Rain and dust must stay out of an electronics hull behind a removable battery cover.

- Datum: the centre of the opening.
- The opening is 280 × 186 mm with 10 mm corners, in a painted steel wall 345 mm wide.
- The cover is a flat plate of 346 × 226 mm.
- Six M6 screws stand at 158 mm to each side, at heights of 0 and ±95 mm. Each goes into a closed-end rivet nut set in the wall, whose head is a metal spacer, 13 mm across, that fixes the gap between wall and cover at 4 mm.
- Wall and cover may bow, so the gap can open by 1 mm between screws.
- The cover comes off at every battery change.
- 0 to 40 °C, IP54. Quantity: 40 a year.

The seal has to follow a gap of 4 to 5 mm and recover each time the cover is opened. Closed-cell foam does that at a low screw force and doesn't soak up water. It is laser-cut flat, so there is no die to pay for.

- **Thickness.** 6 mm free. At the spacers it is squeezed by 2 mm, a third. Where the gap opens to 5 mm, 1 mm of squeeze remains.
- **Outline.** 342 × 218 mm, so the edge stays behind the cover on all sides. The band is 16 mm wide above and below the opening and 31 mm at the sides, where the screws are.
- **Screw holes.** 13.6 mm, so that the foam doesn't creep onto a spacer and spoil the gap. At each side 11 mm of unbroken foam runs between the holes and the opening, and the nuts are closed at the end, so water that enters along a screw stays outside.

CAD program (build123d, mm):

```python
"""Hatch gasket."""

from build123d import *

SIDES = (-1, 1)
RIVET_HEAD = 13
RIVET_ROOM = RIVET_HEAD + 0.6
FOAM_T = 6
HATCH = (346, 226)
HATCH_WINDOW = (280, 186)
HATCH_SEAL = 16
HATCH_SCREWS = [(s * 158, 95 * k) for s in SIDES for k in (-1, 0, 1)]

with BuildPart() as gasket:
    with BuildSketch():
        RectangleRounded(HATCH[0] - 4, HATCH_WINDOW[1] + 2 * HATCH_SEAL, 8)
        RectangleRounded(*HATCH_WINDOW, 10, mode=Mode.SUBTRACT)
        with Locations(*HATCH_SCREWS):
            Circle(RIVET_ROOM / 2, mode=Mode.SUBTRACT)
    extrude(amount=FOAM_T)

result = gasket.part
```
